Design the left fin of a twin-boom uncrewed aircraft, without its rudder. It stands on a pod and must pull off upward for transport.

Datum: the leading edge at the foot, distances aft and up. The fin is 520 mm high; its chord falls from 254 mm to 151 mm, 11% thick, and the tip's leading edge lies 169 mm aft. A 12.7 mm spar tube, fixed in the fin, leaves the foot 85 mm aft, leaning 10° back, and reaches 380 mm up along its axis. An 8 mm dowel, parallel to it, stands 155 mm aft and stops the fin from turning. The servo's cable arrives 120 mm aft.

The rudder spans heights 28 to 470, hinged at 74% of the chord on a 3 mm rod inserted from below, and swings ±25°. Just below the rudder the rod runs in a bronze bush in the fin, 6 mm across and 6 mm long; a 4.2 x 9.5 mm tapping screw shuts the rod's bore. Its horn is at height 42. The servo, 35 x 15 mm, has its output 64 mm ahead of the hinge and lies on a cover of 57 x 68.5 x 1.5 mm, flush with the inboard face. Side load is 50 N at height 238. Make 20 a year; outdoor use.

With a servo bay, a hinge and a swept spar inside a thin aerofoil, the fin is sintered in PA12 as one hollow piece.

The spar takes the bending of 50 N x 238 mm = 12 N m, so the skin can be 0.8 mm. Three 1.2 mm ribs and a 2 mm rib at the foot hold the skin to the spar, each with a collar round a 13 mm bore. The dowel sits in a 12 mm boss. The foot rib's window behind the spar lets the servo's cable in.

The inboard skin is cut out for the servo's cover, with 0.3 mm of gap and a ledge with screw bosses behind it. The servo can thus be changed without opening the fin.

The rudder turns in a cove with 0.8 mm of gap. A lug near mid-height steadies the hinge rod between its end bearings. The rod's bore opens at the foot.

The part in CadQuery (millimetres):

```python
"""Left fin.

x points forward, and the leading edge at the foot lies at x = -710, y = 0. The functions draw the right fin, with its height along y;
the left one is its mirror image, with its height along -y. The lower skin, toward -z, is the inboard face of both.
"""

import math
import cadquery as cq

GLUE, SLIP, SEAM = 0.15, 0.2, 0.3  # gaps a side in printed pieces: bonded, sliding, round a cover
SKIN, RIB, TRAIL, COLLAR = 0.8, 1.2, 1.6, 1.6  # skin, rib, trailing edge, wall round a spar
FIN_ROOT, FIN_TIP = (0, -710, 254), (520, -879, 151)  # y, leading edge x, chord
FIN_THICK = 0.11
LIGHT_SPAR_D = 12.7
FIN_SPAR_X, FIN_SPAR_SWEEP, FIN_SPAR_END = -795, 10, 380
DOWEL_D, DOWEL_LENGTH = 8, 30
SERVO_LENGTH, SERVO_WIDTH = 35, 15  # the 35 x 15 case
SERVO_UP, SERVO_DOWN = 8, 21  # case above and below the ears' underside
SERVO_EARS = 49  # length over the ears
SERVO_AXIS = 8  # from the nearer end
SERVO_LINK = 64  # the pushrod, from ball to ball
RUDDER_SPAN = (28, 470)
RUDDER_HINGE = 0.74  # share of the chord
RUDDER_HORN = 42  # y of the linkage
RUDDER_PIN = (0, 482)  # y of the hinge bore's open and blind end
HINGE_BORE = 3.3
HINGE_GAP = 0.8
END_GAP = 2
KNUCKLE = 7
HINGE_END_PLAY, HINGE_BOSSES = 3.5, (16, 18)  # the panel shrinks onto its steel rod in the cold; the bosses at the bore's open and blind end
HINGE_BUSH, BUSH_END = (6, 6), -1.6  # across and long; the facing end of the panel's bush, beside the horn
KEEPER_LENGTH, KEEPER_SUNK = 9.5, 4.8  # the screw that shuts each hinge bore
COVER = 1.5
ARM = 4
FIN_DOWEL_X = -865
X = cq.Vector(1, 0, 0)
Z = cq.Vector(0, 0, 1)


def frame(origin, z, x=X):
    """A plane whose normal runs along z, with its x as near to x as can be."""
    z = z.normalized()
    return cq.Plane(origin, x - z * x.dot(z), z)


def block(place, x0, x1, y0, y1, z0, z1):
    return cq.Workplane(place).workplane(offset=z0).moveTo(x0, y0).box(x1 - x0, y1 - y0, z1 - z0, centered=False)


def post(place, d, z0, z1):
    return cq.Workplane(place).workplane(offset=z0).circle(d / 2).extrude(z1 - z0)


def rod(a, b, d):
    return post(frame(a, b - a), d, 0, (b - a).Length)


def cut_all(body, tools):
    shapes = [shape for tool in tools for shape in tool.vals()]
    return body.newObject([body.val().cut(*shapes).clean()])


def station(y):
    """Leading edge x and chord."""
    t = (y - FIN_ROOT[0]) / (FIN_TIP[0] - FIN_ROOT[0])
    return [a + (b - a) * t for a, b in zip(FIN_ROOT[1:], FIN_TIP[1:])]


def half_depth(y, f):
    shape = 0.2969 * f ** 0.5 - 0.126 * f - 0.3516 * f ** 2 + 0.2843 * f ** 3 - 0.1036 * f ** 4
    return 5 * FIN_THICK * station(y)[1] * shape + TRAIL / 2 * f


def foil_point(y, f, side=0, inset=0.0):
    """At the share f of the chord: the middle (side 0), or the upper (1) or lower (-1) skin."""
    x, chord = station(y)
    point = cq.Vector(x - f * chord, y, side * half_depth(y, f))
    if not inset:
        return point
    along = (foil_point(y, f + 1e-6, side) - point).normalized()
    return point + cq.Vector(-1.1 * along.z, 0, along.x) * (side * inset)


def foil(y, inset=0.0):
    """The section at y, or what lies so far inside it: upper skin, trailing edge and lower skin."""
    steps = [0, 0.12, 0.3, 0.52, 0.76, 1]
    nose = foil_point(y, 0) - X * (1.1 * inset)
    tail = 0.94 if inset else 1

    def skin(side):
        def at(t):
            return foil_point(y, tail * t * t, side, inset) if t else nose

        tangents = [Z * ((at(0.02).z - nose.z) * 50), (at(1) - at(0.999)) * 1000]
        return cq.Edge.makeSpline([at(t) for t in steps], tangents=tangents, parameters=steps, scale=False)

    upper, lower = skin(1), skin(-1)
    return cq.Wire.assembleEdges([upper, cq.Edge.makeLine(upper.endPoint(), lower.endPoint()), lower])


def blank(y0, y1, inset=0.0):
    return cq.Workplane(obj=cq.Solid.makeLoft([foil(y0, inset), foil(y1, inset)], True))


def fin_line(y):
    return cq.Vector(FIN_SPAR_X - y * math.tan(math.radians(FIN_SPAR_SWEEP)), y, 0)


def rib(y, end, thick=RIB):
    """A rib with a collar for the spar and an oval window in each bay."""
    nose, chord = station(y)
    spar, room = fin_line(y).x, LIGHT_SPAR_D / 2 + 6
    web = cq.Workplane("XZ", origin=(0, y, 0)).moveTo(nose - chord / 2, 0).rect(chord + 100, 200)
    for a, b in ((nose - 0.05 * chord, spar + room), (spar - room, nose - end * chord)):
        if a - b < 12:
            continue
        middle = (a + b) / 2
        shares = [((nose - middle + u * (a - b) / 2) / chord, math.sqrt(1 - u * u)) for u in (k / 10 for k in range(-9, 10))]
        high = min((half_depth(y, f) - 3) / s for f, s in shares)
        web = web.moveTo(middle, 0).ellipse((a - b) / 2, min(high, 0.45 * (a - b)))
    collar = rod(fin_line(y - 7), fin_line(y + 7), LIGHT_SPAR_D + 2 * (SLIP + COLLAR))
    return web.extrude(thick / 2, both=True).union(collar)


def hinge_point(y):
    return foil_point(y, RUDDER_HINGE)


HINGE_WAY = (hinge_point(RUDDER_SPAN[1]) - hinge_point(RUDDER_SPAN[0])).normalized()


def on_hinge(y):
    return frame(hinge_point(y), HINGE_WAY)


def cove(grow=0.0):
    """The room in which the surface swings."""
    def outline(y):
        r = half_depth(y, RUDDER_HINGE)
        reach, lip = r + HINGE_GAP + grow, 0.45 * r + 1.4 + grow
        high = math.sqrt(reach ** 2 - lip ** 2)
        return (
            cq.Workplane("XZ", origin=hinge_point(y).toTuple())
            .moveTo(lip, high)
            .lineTo(lip, 40)
            .lineTo(-150, 40)
            .lineTo(-150, -40)
            .lineTo(lip, -40)
            .lineTo(lip, -high)
            .threePointArc((reach, 0), (lip, high))
            .wire()
            .val()
        )

    ends = [outline(RUDDER_SPAN[0] - END_GAP - 1.5 * grow), outline(RUDDER_SPAN[1] + END_GAP + 1.5 * grow)]
    return cq.Workplane(obj=cq.Solid.makeLoft(ends, True))


COVER_Z = -SERVO_WIDTH / 2 - COVER
EAR_Y = SERVO_UP + 3.5 + ARM  # from the arm's outer face to the underside of the ears
SERVO_MIDDLE = SERVO_LINK + SERVO_AXIS - SERVO_LENGTH / 2


def bay():
    """The linkage's frame: y is the hinge, x points at the servo's axis, and the cover lies flush in the lower skin."""
    origin, y = hinge_point(RUDDER_HORN), HINGE_WAY
    x = (X - y * y.x).normalized()
    z, centre = x.cross(y), origin + x * SERVO_MIDDLE + y * 20
    nose, chord = station(centre.y)
    skin = foil_point(centre.y, (nose - centre.x) / chord, -1) - origin
    tilt = math.atan2(skin.dot(z), skin.dot(x)) - math.asin(COVER_Z / math.hypot(skin.dot(x), skin.dot(z)))
    return frame(origin, z * math.cos(tilt) - x * math.sin(tilt), x * math.cos(tilt) + z * math.sin(tilt))


BAY = bay()


def bay_block(grow, z0, z1, ends=0.0):
    half = SERVO_EARS / 2 + 4 + grow
    return block(BAY, SERVO_MIDDLE - half, SERVO_MIDDLE + half, -18 - grow + ends, EAR_Y + SERVO_DOWN + 14 + grow - ends, COVER_Z + z0, COVER_Z + z1)


def cover_screws(d, depth):
    places = [(SERVO_MIDDLE + s * (SERVO_EARS / 2 - 3), y) for s in (1, -1) for y in (-13, EAR_Y + SERVO_DOWN + 9)]
    return cq.Workplane(BAY).workplane(offset=COVER_Z).pushPoints(places).circle(d / 2).extrude(depth)


# Its z points out of the hinge bore's open end.
KEEPER_PLACE = frame(hinge_point(RUDDER_PIN[0]) + HINGE_WAY * KEEPER_SUNK, HINGE_WAY * -1)


def hinge_walls():
    """What stays solid inside a panel round its control surface: the cove's wall and the hinge rod's bearings."""
    y0, y1 = RUDDER_SPAN
    inner, outer = HINGE_BOSSES
    return [
        cove(SKIN),
        post(on_hinge(y0), HINGE_BUSH[0] + 4, -inner, 0),
        post(on_hinge(y1), KNUCKLE + 1, 0, outer),
        post(KEEPER_PLACE, 12, -KEEPER_LENGTH - 5, KEEPER_SUNK + 3),
    ]


def bay_walls():
    return [bay_block(1.5, -6, COVER + 1.6), cover_screws(6.5, 9)]


def bay_cuts():
    return [bay_block(SEAM, -10, COVER), bay_block(-3.2, 0, COVER + 2.5, 7), cover_screws(1.7, 7.8)]


def knuckle():
    """The lug that bears the hinge rod at mid-span."""
    y = sum(RUDDER_SPAN) / 2 + 20
    reach = half_depth(y, RUDDER_HINGE) + HINGE_GAP + SKIN / 2
    return post(on_hinge(y), KNUCKLE, -3, 3).union(block(on_hinge(y), 0, reach, -2.5, 2.5, -3, 3))


def hinge_cuts():
    start, end = RUDDER_PIN
    return [
        rod(hinge_point(start - 3), hinge_point(end + HINGE_END_PLAY), HINGE_BORE),
        post(KEEPER_PLACE, 8.6, 0, KEEPER_SUNK + 3),
        post(on_hinge(RUDDER_SPAN[0]), HINGE_BUSH[0] + 0.2, BUSH_END - HINGE_BUSH[1], BUSH_END + 0.2),
    ]


FIN_WAY = (fin_line(1) - fin_line(0)).normalized()
FIN_SPAR = frame(fin_line(0), FIN_WAY)
FIN_DOWEL = frame(cq.Vector(FIN_DOWEL_X, 0, 0) + FIN_WAY * 4, FIN_WAY)


def make_fin():
    top = FIN_TIP[0]
    ribs = [rib(1, 0.55, thick=2), *(rib(y, 0.66) for y in (125, 245, 365))]
    dowel_boss = post(FIN_DOWEL, DOWEL_D + 4, -DOWEL_LENGTH / 2 - 2, DOWEL_LENGTH / 2 + 2)
    dowel_hole = post(FIN_DOWEL, DOWEL_D + 2 * SLIP, -DOWEL_LENGTH / 2 - 0.2, DOWEL_LENGTH / 2 + 0.2)
    spar_bore = post(FIN_SPAR, LIGHT_SPAR_D + 2 * GLUE, -10, FIN_SPAR_END + 1)

    room = cut_all(blank(-1, top - RIB, SKIN), [*ribs, dowel_boss, *hinge_walls(), *bay_walls()])
    fin = blank(0, top).cut(cove()).union(knuckle())
    return cut_all(fin, [room.solids(), spar_bore, dowel_hole, *hinge_cuts(), *bay_cuts()])


result = make_fin().mirror("XZ")
```
